Background: on a miniature stage, this part joins a ball carriage to the lead screw's nut and carries the payload. Datum: the centre of the carriage's top face.

- Carriage: 17 mm wide and 23.7 long, with four M2 threads, 2.5 deep, on 12 × 8 mm. Its steel side on the left, looking toward the motor, is 14.3 long and a reference edge for 1.4 mm below the top; the part must be squared to it.
- The carriage's ends must meet the stops first.
- The screw, 4.76 mm across, passes right through, 6.5 mm above the datum.
- The nut sits on the motor side: pilot 7.98 mm across and 2 long, two M2.5 screws level with the axis, 7.75 mm to each side, which reach 3 mm into the part. It needs 0.2 mm of float every way before tightening.
- Payload: 1 kg on four M2 screws, on a face at most 14 mm above the datum.
- Peak force along the travel: 56 N.
- Quantity: 600 a year.

Everything here is a matter of fitting holes past each other, so I start from the screw. A 6 mm bore clears it. The nut's seat is 8.4 mm across and 2.3 deep, which gives the pilot its 0.2 mm of float. With a height of 12 mm, 1.3 mm of metal remains between seat and load face, and 1.0 mm at the seat's lead-in.

The block is milled from 6061-T6, 19.5 × 22.5 mm in plan, so the carriage stands 0.6 mm proud at each end. The carriage screws sit in 4.2 mm counterbores with 4 mm under their heads: an M2 × 6 then enters the carriage by 2 mm and cannot reach the bottom of its thread.

A lip, 1.25 mm thick and 12 long, hangs 1.5 mm down one side and bears on the reference edge.

The payload's M2 threads stand 7 mm to each side, in the middle and 8.5 mm toward the end away from the motor. A row at the motor end would break into the nut's screw holes.

The model, in FreeCAD:

```python
"""Slide block."""

import FreeCAD as App
import Part
from FreeCAD import Vector

AXIS_Z = 14.5
LEAD_IN = 0.3
M2, M2_5, M3 = 2, 2.5, 3
PITCH = {M2: 0.4, M2_5: 0.45, M3: 0.5}
CLEAR = {M2: 2.4, M2_5: 2.9, M3: 3.4}
MOUTH = 0.15  # countersink at a tapped hole
CAR_W = 17
CAR_H = 8
CAR_HOLES = (12, 8)
TOP_TAP = 4  # depth of the M2 threads in the load face
BLOCK_W, BLOCK_L, BLOCK_H = 19.5, 22.5, 12
BLOCK_BORE = 6
COUNTERBORE_D = 4.2
BLOCK_FLOOR = 4  # under the screw heads
LOAD_X, LOAD_Y = 7, (-8.5, 0)
NUT_SCREW_X = 7.75
NUT_TAP = 3.8
NUT_SEAT_D, NUT_SEAT_L = 8.4, 2.3  # takes the nut's pilot with room to centre itself on the lead screw
LIP_L, LIP_H = 12, 1.5  # lies against the MR7MN carriage's reference edge, on the left looking toward the motor (+y)
LIP_T = (BLOCK_W - CAR_W) / 2
CAR_HOLE_XY = [(sx * CAR_HOLES[0] / 2, sy * CAR_HOLES[1] / 2) for sx, sy in ((1, 1), (-1, 1), (-1, -1), (1, -1))]
LOAD_HOLE_XY = [(side * LOAD_X, y) for side in (1, -1) for y in LOAD_Y]


def turned(points):
    """A body of revolution about z, from its (radius, z) corners."""
    corners = [Vector(r, 0, z) for r, z in points]
    profile = Part.Face(Part.makePolygon(corners + corners[:1]))
    return profile.revolve(Vector(0, 0, 0), Vector(0, 0, 1), 360)


def tapped(size, depth, through=False):
    """The room of a tapped hole that runs down from z = 0: countersink, thread and, if blind, the drill's run-out and point."""
    r, core, floor = size / 2, (size - PITCH[size]) / 2, depth + 1.5 * PITCH[size]
    end = [(0, -depth)] if through else [(core, -depth), (core, -floor), (0, -floor - 0.6 * core)]
    return turned([(0, 0), (r + MOUTH, 0), (r, -MOUTH), (r, -depth), *end])


block = Part.makeBox(BLOCK_W, BLOCK_L, BLOCK_H, Vector(-BLOCK_W / 2, -BLOCK_L / 2, 0))
lip = Part.makeBox(LIP_T, LIP_L, LIP_H, Vector(-BLOCK_W / 2, -LIP_L / 2, -LIP_H))
block = block.fuse(lip).removeSplitter()
block = block.makeChamfer(LEAD_IN, [e for e in block.Edges if abs(e.CenterOfMass.z + LIP_H) < 0.01])

holes = []
for x, y in CAR_HOLE_XY:  # MR7MN carriage, M2 on 12 x 8
    holes.append(Part.makeCylinder(CLEAR[M2] / 2, BLOCK_H, Vector(x, y, 0)))
    holes.append(Part.makeCylinder(COUNTERBORE_D / 2, BLOCK_H - BLOCK_FLOOR, Vector(x, y, BLOCK_FLOOR)))
for x, y in LOAD_HOLE_XY:
    holes.append(tapped(M2, TOP_TAP).translated(Vector(x, y, BLOCK_H)))

nut = Vector(0, BLOCK_L / 2, AXIS_Z - CAR_H)
inward = Vector(0, -1, 0)
holes.append(Part.makeCylinder(BLOCK_BORE / 2, BLOCK_L, nut, inward))
holes.append(Part.makeCylinder(NUT_SEAT_D / 2, NUT_SEAT_L, nut, inward))
holes.append(Part.makeCone(NUT_SEAT_D / 2 + LEAD_IN, NUT_SEAT_D / 2, LEAD_IN, nut, inward))
for x in (NUT_SCREW_X, -NUT_SCREW_X):
    screw = tapped(M2_5, NUT_TAP).rotated(Vector(0, 0, 0), Vector(1, 0, 0), -90)
    holes.append(screw.translated(nut + Vector(x, 0, 0)))

for hole in holes:
    block = block.cut(hole)

result = block.removeSplitter()
Part.show(result)
```
